Two wooden picture blocks spin on a steel rod over a window in a toy's play board. A bracket at each end holds the rod.

- The rod is 4 mm in diameter and 79 mm long. Its axis lies 6 mm above the board.
- The brackets' facing sides are 72 mm apart.
- The board is 9 mm thick. It has holes for 3 x 16 mm screws from behind, 20 mm to each side of the rod's axis and 6 mm behind each bracket's facing side. The heads lie 0.3 mm below its back.
- A child may pull a block outward with 90 N, and one bracket may take all of it. The rod must never come free, because some pieces on it are small.
- 40,000 brackets a year.

The rod is 7 mm longer than the gap, so each bracket takes 3.5 mm of it. I drill blind holes 4 mm deep and 4.2 mm wide. The rod then has 1 mm of end play in all, and at least 3 mm stays in either bracket. A blind hole also hides the rod's end and needs no fastener.

The bracket is a beech bar, 60 x 12 x 12 mm. The length leaves 10 mm of wood beyond each screw's axis. The height puts the rod at the middle, with 3.9 mm of wood over its hole.

The screws bite 7.3 mm into the beech. If one bracket takes the whole 90 N at its inner face, it tips about its outer edge, 12 mm away and 6 mm from the screws. Each screw then holds 90 × 12 / 6 / 2 = 90 N, or about 1.3 MPa over its thread. The 2.1 mm pilots stop 4.2 mm below the top.

It is cut from strip and drilled in a jig, and its upper corners are rounded by 3 mm.

The model, in FreeCAD:

```python
"""Block bracket. It stands on the board at y = 0, and the rod enters its face at z = 0."""

import FreeCAD as App
import Part
from FreeCAD import Vector

PLY = 9  # the board's thickness
TOY_SCREW = (3, 16)
PILOT = {4: 2.8, 3: 2.1}
SUNK = 0.3  # heads lie this far under the face
ROD_L = 79
ROD_HOLE = 4.2
ROD_PLAY = 0.5
BRACKET_H, BRACKET_CORNER, BRACKET_SCREW = 12, 3, 20
TILES_SPAN = 72
TILE_BRACKET_L = 60
TILE_BRACKET_T = 12


def pilot_depth(screw, through=PLY):
    return screw[1] + SUNK - through + 0.5


def rod_depth(span):
    return (ROD_L - span) / 2 + ROD_PLAY


length = TILE_BRACKET_L
thickness = TILE_BRACKET_T
rods = [0]
span = TILES_SPAN

bracket = Part.makeBox(length, BRACKET_H, thickness, Vector(-length / 2, 0, -thickness))
corners = [
    e
    for e in bracket.Edges
    if e.BoundBox.YMin > BRACKET_H - 0.01 and e.BoundBox.ZLength > thickness / 2
]
bracket = bracket.makeFillet(BRACKET_CORNER, corners)

holes = [
    Part.makeCylinder(ROD_HOLE / 2, rod_depth(span), Vector(x, BRACKET_H / 2, 0), Vector(0, 0, -1))
    for x in rods
]
holes += [
    Part.makeCylinder(
        PILOT[TOY_SCREW[0]] / 2,
        pilot_depth(TOY_SCREW),
        Vector(s * BRACKET_SCREW, 0, -thickness / 2),
        Vector(0, 1, 0),
    )
    for s in (-1, 1)
]
bracket = bracket.cut(holes)

result = bracket
Part.show(result)
```
